Rain must not creep under the removable canopy of a drone, where the flight electronics sit. A seal goes between canopy flange and deck.
- Sizes from the centre of the deck: the canopy's wall meets its flange on a line with straight sides at x = ±97.5 mm, up to y = ±127 mm, and bowed ends that reach y = ±150 mm.
- The flange ends at x = ±99.5 mm. The opening in the deck has its sides at x = ±90 mm.
- Solid stops hold flange and deck 2 mm apart.
- Seams 0.3 mm wide between the hull's pieces cross the seal's path near x = ±90 mm.
- The canopy is held by only four screws and comes off for service.
- The seal is glued to the underside of the flange and comes off with the canopy.

With only four screws, a stiff rubber would bow the flange between them, so I choose closed-cell foam. It is soft, takes up no water and presses into the 0.3 mm seams.

The stops fix the gap at 2 mm. A 3 mm sheet is squeezed by a third, which leaves some reserve for an uneven deck.

The strip follows the canopy's wall line, 2 mm to either side of it, which grows to about 2.6 mm in the bowed ends near the corners. At 4 mm wide along the straight sides it ends flush with the flange at x = 99.5 mm and stays about 5 mm clear of the opening's sides. Its load therefore passes straight up into the wall.

It is cut in one piece as a closed ring. Strips would waste less sheet but leave joints at the corners, where water would find them. Laser cutting needs no die.

The part in CadQuery (millimetres):

```python
"""Canopy gasket."""

import cadquery as cq

CANOPY_FOOT = (97.5, 127, 150, 5)
GASKET_T = 3


def barrel_plate(half_width, corner, half_length, radius, inset=0.0):
    """Straight sides and bowed ends."""
    w, c, e = half_width - inset, corner - inset, half_length - inset
    return (
        cq.Workplane("XY")
        .moveTo(w, c)
        .threePointArc((0, e), (-w, c))
        .lineTo(-w, -c)
        .threePointArc((0, -e), (w, -c))
        .close()
        .extrude(GASKET_T)
        .edges("|Z")
        .fillet(radius - inset)
    )


gasket = barrel_plate(*CANOPY_FOOT, -2).cut(barrel_plate(*CANOPY_FOOT, 2))

result = gasket
```
